On a cable drive, a nut travels along a turning shaft and must itself be kept from rotating. Design the fixed guide for its fork, whose slot is 8.1 mm wide. The guide stands 44 mm from the shaft's axis on the underside of a plate that has an M4 thread there. Measured down from that underside, the fork works between 25.6 and 44.3 mm. A turning disc of 37.5 mm radius passes at 17.5 to 18.7 mm. When the drive hits its end stop the nut passes on 2 N m. Dry, clean surroundings, no grease wanted; 300 a year.

The fork needs a smooth round rail, and the plate offers one thread, so this is a turned sleeve on a long M4 screw.

The neck is 8 mm, which leaves the fork 0.1 mm of play. The foot is 12 mm across, for a steadier stand on the plate. It steps down 14.5 mm below the plate, 3 mm before the disc. There the neck clears the disc's edge by 2.5 mm, where the full 12 mm would leave only 0.5.

The end stop presses with 2 N m/44 mm = 45 N. With the fork at its far end, that acts 26 mm beyond the step and bends the hollow neck with about 26 MPa. The total length of 45.5 mm carries the rail just past the fork's last position.

Stainless 303 turns cleanly and needs no coating that the fork could wear off.

The model, in build123d:

```python
"""Stop post. Keeps the nut from turning.

z = 0 is the plate's upper face; the post hangs from the underside, at z = -PLATE."""

from build123d import *

PLATE = 9.53
CLEAR = {3: 3.4, 4: 4.5, 5: 5.5, 6: 6.6, 8: 9}
FLAG_FACE = -27
STOP_NECK = 8
STOP_END = -55


def half_section(*corners):
    """The half section of a round piece from corners (radius, z); a third number chamfers that corner."""
    points = []
    for before, (r, z, *size), after in zip(corners[-1:] + corners, corners, corners[1:] + corners[:1]):
        here = Vector(r, z)
        points += [here + (Vector(*other[:2]) - here).normalized() * size[0] for other in (before, after)] if size else [here]
    with BuildSketch(Plane.XZ) as section:
        Polygon(*points, align=None)
    return section.sketch


section = half_section((CLEAR[4] / 2, -PLATE), (6, -PLATE), (6, FLAG_FACE + 3, 0.3), (STOP_NECK / 2, FLAG_FACE + 3), (STOP_NECK / 2, STOP_END, 0.3), (CLEAR[4] / 2, STOP_END))
with BuildPart() as stop:
    revolve(section, Axis.Z)

result = stop.part
```
